- Guides a survey boat's steering shaft at one end of a fixed aluminium tube and keeps water out of that tube. The same part serves top and bottom.
- Tube end, the datum: bore 24 mm, 23 mm deep.
- Shaft: hard-anodised aluminium, 19.9 mm.
- At the lower end, a part that turns with the shaft lies 7 mm beyond the tube, and 1 mm of that must remain as end float. At the upper end, the turning head rests on the bush.
- Motion: 35° each way, up to 300°/s.
- Side load: 95 N at the lower end. The head carries the drive's weight of about 21 N.
- Silty river water, and frost in storage.
- 240 a year.

Wet, slow and lightly loaded: acetal runs against the hard coat without grease and doesn't corrode. It is turned from bar, with spigot, bore and seal grooves cut in one chucking so that they run true.

The spigot is 22 mm long and 24.1 mm across, a 0.1 mm press in the tube. Pressing closes the bore by about as much, so it is cut at 20.1 mm to finish at 20. That leaves 0.1 mm of running play. The collar stays outside the tube and keeps its wider bore, so the spigot alone takes the 95 N: over 20 × 21 mm that is about 0.23 MPa, still little for acetal.

A collar, 33 mm across and 6 mm thick, lands on the tube's end. It acts as the thrust face, leaves the 1 mm of float, and traps the bush if frost loosens the press. Inside it, a groove 2 mm wide and 22.4 mm across holds a 20 × 1.5 O-ring, squeezed by about a sixth against the shaft.

The press alone wouldn't keep water from passing round the outside of the spigot. Across 24 mm, acetal shrinks about 0.002 mm more than the tube for each kelvin of cooling, so 40 K take 0.08 mm of the 0.1 mm press, and its grip relaxes over the months. The spigot therefore has a groove midway along its outside, 1.4 mm wide and 22.5 mm across at the root, for a 22 × 1 O-ring; 1.2 mm of wall remains under it. Squeezed by about a fifth, the ring takes up what the press loses. The tube's mouth is chamfered to 24.6 mm, which lets the ring in uncut.

The model, in CadQuery:

```python
"""Steering bush. Its collar lies between the tube's end, at z = 0, and a part that turns with the shaft, so it stays in when frost eases the press."""

import cadquery as cq

LEAD_IN = 0.5
BUSH_D, BUSH_L, COLLAR_D, COLLAR_T, STOCK_BORE = 24, 22, 33, 6, 20
BUSH_PRESS = 0.1
BUSH_BORE = STOCK_BORE + BUSH_PRESS  # closes to STOCK_BORE within the tube as the bush is pressed in
RING_GROOVE_D, RING_GROOVE_W = 22.4, 2  # O-ring 20 x 1.5
SPIGOT_GROOVE_D, SPIGOT_GROOVE_W = 22.5, 1.4  # O-ring 22 x 1, which seals against the tube when the press eases
BUSH_OUTSIDE = [(BUSH_D - 0.6, -BUSH_L), (BUSH_D + BUSH_PRESS, 1 - BUSH_L), (BUSH_D + BUSH_PRESS, 0), (COLLAR_D, 0), (COLLAR_D, COLLAR_T)]


def turned(profile):
    """A solid of revolution from (diameter, place) points."""
    corners = [(d / 2, s) for d, s in profile]
    return cq.Workplane("XZ").polyline(corners).close().revolve(360, (0, 0, 0), (0, 1, 0))


def groove(root, start, width, outside=100):
    return [(root, start), (outside, start), (outside, start + width), (root, start + width)]


result = (
    turned([*BUSH_OUTSIDE, (BUSH_BORE + 1, COLLAR_T), (BUSH_BORE, COLLAR_T - LEAD_IN), (BUSH_BORE, LEAD_IN - BUSH_L), (BUSH_BORE + 0.6, -BUSH_L)])
    .cut(turned(groove(0, (COLLAR_T - RING_GROOVE_W) / 2, RING_GROOVE_W, RING_GROOVE_D)))
    .cut(turned(groove(SPIGOT_GROOVE_D, -(BUSH_L + SPIGOT_GROOVE_W) / 2, SPIGOT_GROOVE_W)))
)
```
